A server case has a large opening in its rear wall for the mains entry. This part closes it and carries the inlet, so that another inlet changes only this part.

Datum: case middle (x, right positive seen from the rear), underside (z); mm.

- It lies on the wall's inner face. The opening spans x = -208 to -110 for z = 29 to 53, and x = -202 to -117.5 for z = 7.5 to 29.
- M3 screws come through the wall at (-192, 58), (-115, 58), (-206.5, 8.5) and (-113, 8.5).
- Inlet: IEC 60320 C14, put in from outside, centre (-168, 23.5); body 27 x 19.5, two M3 screws 40 apart on the horizontal axis.
- Free room on the wall: x = -211.4 to -106.5, z = 3.6 to 62.4; only 1.5 deep at x = -114.5 to -113.3, z = 13 to 53.
- The rear must be serviceable from outside, with no loose nuts.
- 3,000 a year.

A flat plate is enough: the wall backs it all round and four screws hold it. It is 103 x 58 mm in 1.2 mm galvanised steel, and overlaps the opening on every side, by 2 mm at the narrowest.

It is turret-punched with stock tools, so a version for another inlet needs only a new punching program. Being small and flat, it can be tumbled to take off the sharp edges.

The cut-out is 27.5 x 20 mm, which leaves the inlet's body about a quarter of a millimetre a side. All six threads are collars extruded inwards and tapped M3. With the sheet they give 2.3 mm of thread, about as much as a nut, so every screw goes in from outside and nobody has to hold anything behind the plate.

The model, in CadQuery:

```python
"""Inlet plate."""

import cadquery as cq

T = 1.2
EDGE_BREAK = 0.2                             # rounding at the mouths of the collars, drawn as a chamfer
M3 = 3
COLLAR_H = 1.1
SIDES = (-1, 1)
PLATE_SCREWS = [(-192, 58), (-115, 58), (-206.5, 8.5), (-113, 8.5)]
PLATE = (-211, -108, 4, 62)
INLET = (-168, 23.5)
INLET_CUTOUT = (27.5, 20)
INLET_SCREWS = [(INLET[0] + s * 20, INLET[1]) for s in SIDES]


def across(y):
    """The plane of an end wall, with x and z as its axes; its normal points to the rear."""
    return cq.Workplane("XZ", origin=(0, y, 0))


def collars(body, places, d=M3, high=COLLAR_H):
    """Extruded and tapped collars that rise from the face at these places."""
    rims = across(2 * T).pushPoints(places).circle((d + T) / 2).extrude(-high)
    bores = across(T).pushPoints(places).circle(d / 2).extrude(-(T + high))
    return (
        body.union(rims)
        .cut(bores)
        .faces("<Y")
        .edges("%CIRCLE")
        .chamfer(EDGE_BREAK)  # the punch draws in the mouth
    )


x0, x1, z0, z1 = PLATE
plate = (
    across(T)
    .moveTo((x0 + x1) / 2, (z0 + z1) / 2)
    .rect(x1 - x0, z1 - z0)
    .moveTo(*INLET)
    .rect(*INLET_CUTOUT)
    .extrude(-T)
)
plate = collars(plate, PLATE_SCREWS + INLET_SCREWS)

result = plate
```
